- Houses a quadcopter's radio receiver and holds its dipole, under the tail.
- Datum: x from the centreline, y towards the tail, z up from the ground, mm.
- It hangs under a plate whose underside is at z 13.5. M3 screws come from below at (±11.5, 45), each through a metal spacer, 4.5 across and 1.5 long, that lies in this part.
- The receiver, 11 x 18 x 3.5, is taped under the plate, centred at y 61.8. Its lead comes down at y 48.
- The dipole lies across at y 52, z 5.7: a 1.7 rod with a middle sleeve 3.2 across and 13.6 long. It goes in from below.
- A lid 1.2 thick closes the underside. Its two 5 mm wide hooks latch inside the end walls at z 11.
- Room: y 37.5 (an air opening) to 78 (screw heads); the lid must clear the ground.
- 3,000 a year.

Polypropylene lets radio waves through and forgives knocks on landing, and the shape wants a mould.

The bay is a frame open above and below, from y 39 to 74 and 16.6 mm wide, with 1.2 mm walls. The plate is its roof. With both ends open, one core forms the inside, and 0.7° of draft frees it. The lower rim is at z 4.1, so the lid still clears the ground by 2.9 mm.

Two ears, 1.5 mm thick, reach out to the screws. Their 4.7 mm holes take the spacers, which carry the clamping load so the plastic cannot creep under it.

Each side wall has a slot 1.9 mm wide, open at the bottom. The dipole's rod slides up into it and the lid shuts it in. The sleeve, 13.6 mm long, just fits between the walls and keeps the dipole centred. A notch 6 mm wide in each end wall, from z 11 up, gives the lid's hooks their edge.

The model, in build123d:

```python
"""Receiver bay."""

import math
from build123d import *

FOOT_H = 5
PLATE_T = 2.5
ARM_T = 6
ARM_Z = FOOT_H + PLATE_T
MIDDLE_Z = ARM_Z + ARM_T
DRAFT = 0.7
POST_X = 11.5
FRONT_POST_Y, MIDDLE_POST_Y, REAR_POST_Y = -55, -5, 45
EYE_D = 7.8
BAY_HALF, BAY_FRONT, BAY_REAR, BAY_Z, BAY_WALL, BAY_EAR_T, BAY_CATCH_Z = 8.3, 39, 74, 4.1, 1.2, 1.5, 11
HOOK_W = 5
BAY_SPACER_D = 4.5  # in the ears, so that the rear posts are clamped through metal
DIPOLE_Y = 52
DIPOLE_D = 1.7
DIPOLE_SLEEVE_D = 3.2
DIPOLE_Z = BAY_Z + DIPOLE_SLEEVE_D / 2
UP = (Align.CENTER, Align.CENTER, Align.MIN)


def neighbours(corners):
    """Each corner, with the directions to the one before and the one after."""
    points = [Vector(*c[:2]) for c in corners]
    return [(c, p, (points[k - 1] - p).normalized(), (points[(k + 1) % len(points)] - p).normalized()) for k, (c, p) in enumerate(zip(corners, points))]


def anticlockwise(corners):
    area = sum(a[0] * b[1] - b[0] * a[1] for a, b in zip(corners, corners[1:] + corners[:1]))
    return corners if area > 0 else corners[::-1]


def outline(corners, radius=0):
    """A face with straight sides. A corner (x, y, r) is rounded by r, the others by radius."""
    arcs = []
    for corner, p, back, on in neighbours(anticlockwise(corners)):
        r, half = corner[2] if len(corner) > 2 else radius, math.radians(back.get_angle(on)) / 2
        reach = r / math.tan(half)
        arcs.append((p + back * reach, p + (back + on).normalized() * (r / math.sin(half) - r), p + on * reach) if reach > 1e-6 else (p,))
    edges = []
    for arc, following in zip(arcs, arcs[1:] + arcs[:1]):
        edges += [Edge.make_three_point_arc(*arc)] if len(arc) > 1 else []
        edges.append(Edge.make_line(arc[-1], following[0]))
    return Face(Wire(edges))


def inset(corners, by):
    """The same outline with every side moved inward."""
    moved = []
    for corner, p, back, on in neighbours(anticlockwise(corners)):
        turn = on.cross(back).Z
        q = p + (back + on) * (by / turn)
        moved.append((q.X, q.Y, *(max(r - by * math.copysign(1, turn), 0.1) for r in corner[2:])))
    return moved


def rectangle(x0, x1, y0, y1, *radius):
    return [(x0, y0, *radius), (x1, y0, *radius), (x1, y1, *radius), (x0, y1, *radius)]


def tapered(low, z0, high, z1, plane=Plane.XY):
    """A solid with straight flanks between two outlines."""
    return Solid.make_loft([(plane.offset(z) * outline(c)).outer_wire() for c, z in ((low, z0), (high, z1))], ruled=True)


def drafted(corners, z0, z1, plane=Plane.XY, draft=DRAFT):
    """An outline at z0, drawn to z1 with draft."""
    return tapered(anticlockwise(corners), z0, inset(corners, abs(z1 - z0) * math.tan(math.radians(draft))), z1, plane)


def pair(x, *rest):
    return [(x, *rest), (-x, *rest)]


FRONT_POSTS, MIDDLE_POSTS, REAR_POSTS = (pair(POST_X, y) for y in (FRONT_POST_Y, MIDDLE_POST_Y, REAR_POST_Y))
BAY_PLAN = rectangle(-BAY_HALF, BAY_HALF, BAY_FRONT, BAY_REAR, 2.4)
BAY_Y = (BAY_FRONT + BAY_REAR) / 2


def bay_room():
    return drafted(inset(BAY_PLAN, BAY_WALL), MIDDLE_Z, BAY_Z)


with BuildPart() as part:
    add(drafted(BAY_PLAN, MIDDLE_Z, BAY_Z))
    with BuildSketch(Plane.XY.offset(MIDDLE_Z)):
        with Locations((0, REAR_POST_Y)):
            SlotOverall(2 * POST_X + EYE_D, EYE_D)
    extrude(amount=-BAY_EAR_T)
    add(bay_room(), mode=Mode.SUBTRACT)
    with Locations(*REAR_POSTS):
        Hole(BAY_SPACER_D / 2 + 0.1)
    with Locations((0, BAY_Y, BAY_CATCH_Z)):
        Box(HOOK_W + 1, 50, 5, align=UP, mode=Mode.SUBTRACT)
    with BuildSketch(Plane.YZ):
        with Locations((DIPOLE_Y, DIPOLE_Z - 2)):
            SlotCenterToCenter(4, DIPOLE_D + 0.2, rotation=90)
    extrude(amount=BAY_HALF + 1, both=True, mode=Mode.SUBTRACT)

result = part.part
```
